Cover tape up to 65.5 mm wide comes down from a guide rod and must be laid flat on the carrier tape before it reaches two heated shoes, which hang 6 mm above the carrier's underside when raised. The part is held on the rear rail, 25 mm wide, whose top is 1 mm above that underside; from that rail's inner face the cover tape reaches 66 mm toward the operator, and a second rail, its top 0.3 mm lower there, has to pass underneath as the track is narrowed. Along the track there is room from the rod's face, 12 mm upstream of the part's middle, to a guard 29 mm downstream. The brake of the cover roll lets the tape pull up with at most 0.2 N·m / 0.038 m = 5.3 N, all shift long; 150 a year.

The moving rail must pass below, so the block can be held at one end only. It is a plain bar of 6061, 12 × 8 mm and 96 mm long: 24 mm lie on the rear rail under two M3 screws, and 72 mm reach out over the tape. This covers the widest cover tape with 6 mm to spare.

Its flat underside lies on the rail's top, less than 1 mm above the carrier and 5 mm below the raised shoes. The cover tape therefore arrives under the shoes without touching them.

As a cantilever it is stiff enough. Even with the full pull at its tip it lifts only 5.3 × 72³ / (3 × 69,000 × 512) = 0.02 mm.

The tape bends round the lower edges, so these are rounded to 2 mm. Hard anodising gives them a surface that the sliding film doesn't wear down. The screw heads are sunk 3.5 mm. Milling suits so simple a bar.

The model, in CadQuery:

```python
"""Pressure block. Lays the cover tape on the carrier, clear of the raised shoes. Origin: top edge of the rear rail's inner face."""

import cadquery as cq

CLEAR = {3: 3.4, 4: 4.5, 5: 5.5, 6: 6.6}
CAP_D = {3: 5.5, 4: 7, 5: 8.5, 6: 10}
M3_SINK = 3.5  # counterbore of an M3 cap screw
TAPE_W = 72
RAIL_W = 25
PRESSURE_W = 12
PRESSURE_H = 8
PRESSURE_R = 2
PRESSURE_SCREWS_V = (9, 19)

result = (
    cq.Workplane("XY", origin=(0, -TAPE_W, 0))
    .box(PRESSURE_W, TAPE_W + RAIL_W - 1, PRESSURE_H, centered=(True, False, False))
    .faces("<Z")
    .edges("|Y")
    .fillet(PRESSURE_R)
    .faces(">Z")
    .workplane(origin=(0, 0, PRESSURE_H))
    .pushPoints([(0, v) for v in PRESSURE_SCREWS_V])
    .cboreHole(CLEAR[3], CAP_D[3] + 0.5, M3_SINK)
)
```
